The autopilot of a survey quadcopter holds the inertial sensors that keep it level. Four rotors shake the deck on which it sits, and the pad between the two has to keep that buzz from the sensors.

- Autopilot: flat base 44 × 90 mm, 24 mm high, 73 g.
- Deck: flat, with an opening of 30 × 70 mm centred under the autopilot.
- A bridge crosses above, its underside 28 mm over the deck and the screw heads in it 26.35 mm; the autopilot must not touch them.
- The pad alone locates and holds the autopilot.
- Under a closed canopy, out of the rain.
- 120 a year.

Soft damping foam, of 0.04 MPa modulus, is cut by laser from sheet with adhesive on both faces. It both isolates the autopilot and holds it, so no screw carries vibration past it.

The plain form is one pad of the autopilot's own outline, 44 × 90 mm and 2 mm thick. Over the deck's opening it has nothing under it, which leaves 44 × 90 − 30 × 70 = 1,860 mm² to bear and stick. The autopilot's 0.7 N is a very light load on that, too light for such a pad to isolate it. Even this soft foam is then 0.04 × 1,860 / 2 = 37 N/mm stiff, and 73 g on it swing at 114 Hz. In hover the rotors turn at about 2,500 rpm and their two blades pass at 84 Hz, a buzz that the plain pad roughly doubles.

So there are four small pads, one flush with each corner of the autopilot, where the deck is whole; the program draws one of them. Each is 7 × 7 mm and 3 mm thick, with corners of 3 mm radius, and together they bear on 165 mm². That makes them 0.04 × 165 / 3 = 2.2 N/mm stiff, and brings the swing down to 28 Hz and the blades' buzz to about an eighth. The 42 Hz of a propeller out of balance still comes through at about four fifths, so the propellers have to be balanced.

Under the bridge's screw heads there are 26.35 mm and the autopilot takes 24. Pads of 2 mm would leave it only 0.35 mm to move in, and on pads of 3 mm it would stand against the heads. The bridge's designer is therefore asked to raise the bridge by 2 mm. That leaves the autopilot 28.35 − 24 − 3 = 1.35 mm under the heads, and the receiver on the bridge still 1 mm under the canopy.

Sideways the foam is only about a third as stiff, 0.73 N/mm. With the aircraft on its side, the autopilot's 0.7 N shifts it by about 1 mm, which is all the room it has beside the bridge's legs. The same designer is asked to set each leg, with its holes in the deck, 1 mm further out.

The model, in CadQuery:

```python
"""Autopilot pad."""

import cadquery as cq

AUTOPILOT_PAD = (7, 7, 3)  # one of four, each flush with a corner of the autopilot; soft foam, adhesive on both faces


def flat_pad(width, length, thickness, radius=3):
    return cq.Workplane("XY").rect(width, length).extrude(thickness).edges("|Z").fillet(radius)


result = flat_pad(*AUTOPILOT_PAD)
```
